This part closes one end of a cylindrical electronics housing that works 2,500 m down in the sea, at 25 MPa. One a year. The datum is the housing's axis and its end face.

- Tube: 230 mm outside, with a seat of 186 mm bore, 32 mm deep. Four M8 threads, 28 mm deep, lie on a 208 mm circle in the end face. Nothing may stand outside the tube's diameter.
- Four electrical connectors pass through: three 5/8-18 with 24 mm sleeves, and one M22 × 1.5 with a 30 mm sleeve. Stems are 12 mm long.
- Inside, a plug block is held by two M8 screws at x = ±55.8, y = 0. It covers x = ±68, y = −12 to 74, and all four connectors must end behind it.
- A 5/8-18 relief valve must open to the housing clear of that block.
- Gas may be trapped inside. The cap must vent before it comes free, and it must be removable without prying.

At 25 MPa the sea pushes the cap on with 680 kN, so the screws only hold it at the surface. The flange takes that push on the tube's end face.

Flange and spigot together are 25 + 28 = 53 mm thick. Treated as a plate supported at 93 mm radius, the middle bears 1.24 × 25 × (93/53)² = 95 MPa. Titanium grade 2 yields at 275 MPa and does not pit under wet seals.

The spigot has two grooves for 4 mm O-rings, 8 and 18 mm from the flange. Both rings are out of the bore after about 21 mm of travel. M8 × 50 screws reach 25 mm into the tube, so they still hold the cap while gas escapes. Two M8 threads in the flange take jacking screws.

The connectors stand 40° apart on a 62 mm radius, which leaves 15 mm between the large sleeve and its neighbours. The relief valve sits opposite. The cap is turned in two chuckings, then drilled and tapped.

The model, in OpenSCAD:

```openscad
// Pump cap. Its third socket is the pump's larger one.

$fn = 96;
eps = 0.01;

BULKHEAD = 15.875;  // 5/8-18 UNF, subsea bulkhead connectors
PUMP_BULKHEAD = 22;  // M22 x 1.5
PITCH = [[8, 1.25], [BULKHEAD, 1.411], [PUMP_BULKHEAD, 1.5]];
CLEAR = [[8, 9]];
CAN_D = 230;
CAN_SEAT = 186;
CAN_BOLTS = 208;
CAP_FLANGE = 25;
CAP_SPIGOT = 28;
CAP_GROOVES = [8, 18];
CAP_PLUGS = [30, 70, 110, 150];
CAP_PLUG_R = 62;
CELL_PITCH = 18.6;
PACK_ROD = 3 * CELL_PITCH;
SIDES = [-1, 1];

// Places on a bolt circle.
module ring_of(diameter, count, z = 0, start = 0) {
    for (k = [0 : count - 1])
        rotate([0, 0, start + k * 360 / count])
            translate([diameter / 2, 0, z])
                children();
}

function polar(radius, angle) = [radius * cos(angle), radius * sin(angle)];

// Corners of an O-ring groove in an outside face, rising along z; it squeezes the ring by a fifth.
function groove(radius, middle, cord) =
    let (width = round(0.68 * cord * 10) / 10, root = radius - 0.8 * cord)
    [[radius, middle - width], [root, middle - width], [root, middle + width], [radius, middle + width]];

function core_size(d) = round((d - lookup(d, PITCH)) * 10 + 0.01) / 10;

// Plain hole, down the z axis.
module bore(d, depth) {
    translate([0, 0, -depth])
        cylinder(d = d, h = depth + eps);
}

// Blind tapped hole: the thread, and the core hole with its point below it.
module tap(d, depth) {
    core = core_size(d) / 2;
    floor_depth = depth + ceil(2 * lookup(d, PITCH));
    rotate_extrude()
        polygon([
            [0, eps], [0, -floor_depth - 0.6 * core], [core, -floor_depth],
            [core, -depth], [d / 2, -depth], [d / 2, eps]
        ]);
}

CAP_R = CAN_SEAT / 2 - 0.05;
CAN_CAP = concat(
    [[0, -CAP_SPIGOT], [CAP_R - 1, -CAP_SPIGOT], [CAP_R, -CAP_SPIGOT + 1]],
    groove(CAP_R, -CAP_GROOVES[1], 4),
    groove(CAP_R, -CAP_GROOVES[0], 4),
    [
        [CAP_R, 0],
        [CAN_D / 2 - 0.5, 0], [CAN_D / 2, 0.5],
        [CAN_D / 2, CAP_FLANGE - 3], [CAN_D / 2 - 3, CAP_FLANGE],
        [0, CAP_FLANGE]
    ]
);

module bulkhead_port(size = BULKHEAD) {
    bore(core_size(size), CAP_FLANGE + CAP_SPIGOT + eps);
    bore(size, 16);
}

// With the port of a relief valve and two jacking threads. Its screws still hold when both O-rings have left the bore.
module blind_cap() {
    difference() {
        rotate_extrude($fn = 384) polygon(CAN_CAP);
        ring_of(CAN_BOLTS, 4, CAP_FLANGE) bore(lookup(8, CLEAR), CAP_FLANGE + eps);
        ring_of(CAN_BOLTS, 2, CAP_FLANGE, start = 45) bore(8, CAP_FLANGE + eps);
        translate([0, -CAP_PLUG_R, CAP_FLANGE]) bulkhead_port();
    }
}

sizes = [BULKHEAD, BULKHEAD, PUMP_BULKHEAD, BULKHEAD];

difference() {
    blind_cap();
    for (i = [0 : len(sizes) - 1])
        translate(concat(polar(CAP_PLUG_R, CAP_PLUGS[i]), [CAP_FLANGE]))
            bulkhead_port(sizes[i]);
    for (side = SIDES)
        translate([side * PACK_ROD, 0, -CAP_SPIGOT])
            rotate([180, 0, 0])
                tap(8, 14);
}
```
